Under the lift tube of a vacuum lifter, a small box gathers the air from the suction pads and also carries their beam. Design its floor and its two side walls; two end plates and a lid close the rest.

Origin at the centre of the underside, z up, y along the beam:
- Beam 50 wide x 30 high passes right through along y, centred at z = 88.
- Hose tubes of 40 mm enter both y walls at z = 41.
- End plates, 4 mm thick, close it at x = ±56.
- Lid of 168 x 146 lies on top at z = 115.
- In the floor: an M8 adjusting screw at x = -40, whose thread is in a boss 18 mm across and 10 mm long, welded on the floor's inside, and a 56 mm vent at x = 14, y = -2, whose 68 mm seal lies against the underside.
- Load 1.2 kN through the beam, 45 kPa of vacuum. 150 a year.

The floor has to be flat for the vent's seal, and the two walls have to line up for one straight beam. Folding all three from a single laser-cut sheet does that, and leaves no joint under the seal. I use 4 mm S235, as everything around it is welded on.

The channel is 120 mm wide and 112 long. Its bends have an 8 mm outside radius, so 104 mm of the floor stays flat, and the 68 mm seal lies well inside that.

Each wall gets a 40.3 mm hole for the hose tube and a 50.4 x 30.4 window for the beam. With these positions, nearly 12 mm of wall remains between them. The beam runs through in one piece, so its bending passes straight across and the walls carry only about 600 N each.

In the floor are a 9 mm hole for the screw and the vent itself.

The part in CadQuery (millimetres):

```python
"""Pot trough."""

import cadquery as cq

BEAM_W = 50
BEAM_H = 30
BEAM_WALL = 2.5
BEAM_Z = 230
POT, POT_T, POT_Z, POT_H = 120, 4, 142, 115
THROTTLE_X = -40
LINE_Z = 183
LINE_BORE = 40
VENT_X, VENT_Y, VENT_D = 14, -2, 56


def pot_wall_holes(beam):
    """Sketches the stub's hole and the beam's window, z = 0 being the pot's underside."""
    holes = cq.Sketch()
    if beam:
        holes = (
            holes.push([(0, BEAM_Z - POT_Z)])
            .rect(BEAM_W + 0.4, BEAM_H + 0.4)
            .reset()
            .vertices()
            .fillet(2 * BEAM_WALL)
            .reset()
        )
    return holes.push([(0, LINE_Z - POT_Z)]).circle(LINE_BORE / 2 + 0.15).reset()


inside = (
    cq.Workplane("XY")
    .workplane(offset=POT_T)
    .box(POT, POT - 2 * POT_T, POT_H, centered=(True, True, False))
    .edges("|X and <Z")
    .fillet(POT_T)
)
wall_holes = cq.Workplane("XZ").placeSketch(pot_wall_holes(True)).extrude(POT, both=True)
floor_holes = (
    cq.Workplane("XY")
    .moveTo(THROTTLE_X, 0)
    .circle(4.5)
    .moveTo(VENT_X, VENT_Y)
    .circle(VENT_D / 2)
    .extrude(POT_H, both=True)
)

result = (
    cq.Workplane("XY")
    .box(POT - 2 * POT_T, POT, POT_H, centered=(True, True, False))
    .edges("|X and <Z")
    .fillet(2 * POT_T)
    .cut(inside)
    .cut(wall_holes)
    .cut(floor_holes)
)
```
